A heavy camera rocks on its base screws when the dolly starts or stops. We want an arm that comes down on its top handle and holds it there, 100 a year.

An 18 mm round post stands beside the camera. Taking the post's axis as datum, the handle's flat top lies between x=−104 and x=−76 and runs past the post along y. Handles differ in height, so the arm must slide on the post and be locked by hand, without tools, from the side away from the camera. The locking knob has an M6 stud, 16 mm long. The post's top is 38 mm above the handle. Expect up to 100 N upward from the handle.

The arm has to slide, lock and reach about 90 mm, so I mill it as one piece from 20 mm 6061 and tumble it, since hands move it.

The head round the post is 37 × 34 mm with an 18.5 mm bore, which slides freely on the 18 mm post. An M6 thread enters from the far side with nearly 11 mm of engagement, so the knob's stud presses straight on the post.

The arm is 20 mm wide and reaches to x=−100, which covers 24 mm of the handle's 28. At 100 N it bends with 100 × 0.073 = 7.3 N m where it leaves the head, only 5.5 MPa in a 20 × 20 mm section.

The short bore has its price. An upward push so far out cants the head until it grips the post by itself, but with 0.5 mm of play over 20 mm the arm has then risen 90 × 0.5 / 20 = 2.3 mm at the handle, and the camera rocks. So the knob must keep the head from canting. Its stud presses 10 mm below the bore's upper edge, about which 100 N tips the arm with a lever of 90 − 9 = 81 mm: that takes 100 × 81 / 10 = 810 N, or about 1 N m on an M6 thread, which a hand gives. The corners are rounded.

CAD program (FreeCAD, mm):

```python
"""Steady bar. Slides down the steady post onto the camera's handle, and is locked by the knob.

The post's axis stands at x=74, y=164 here, and the handle's top lies at z=1762.
"""

import FreeCAD as App
import Part
from FreeCAD import Vector

CAMERA_X = -16
STEADY_AT = (74, 164)
STEADY_D = 18
STEADY_BAR_Z = 1762
X = Vector(1, 0, 0)
Z = Vector(0, 0, 1)


def upright(shape):
    return [e for e in shape.Edges if e.BoundBox.ZLength > 1]


x, y = STEADY_AT
pad = Part.makeBox(37, 34, 20, Vector(x - 17, y - 17, STEADY_BAR_Z))
pad = pad.makeFillet(8, upright(pad))
outline = Part.makeBox(x - (CAMERA_X - 10), 20, 20, Vector(CAMERA_X - 10, y - 10, STEADY_BAR_Z))
bar = pad.fuse(outline).removeSplitter()
bar = bar.makeFillet(
    4,
    [
        e
        for e in upright(bar)
        if abs(abs(e.CenterOfMass.y - y) - 10) < 0.01 and e.CenterOfMass.x < x
    ],
)
bar = bar.cut(Part.makeCylinder((STEADY_D + 0.5) / 2, 20, Vector(x, y, STEADY_BAR_Z), Z))
bar = bar.cut(Part.makeCylinder(6 / 2, 20, Vector(x, y, STEADY_BAR_Z + 10), X))

result = bar
Part.show(result)
```
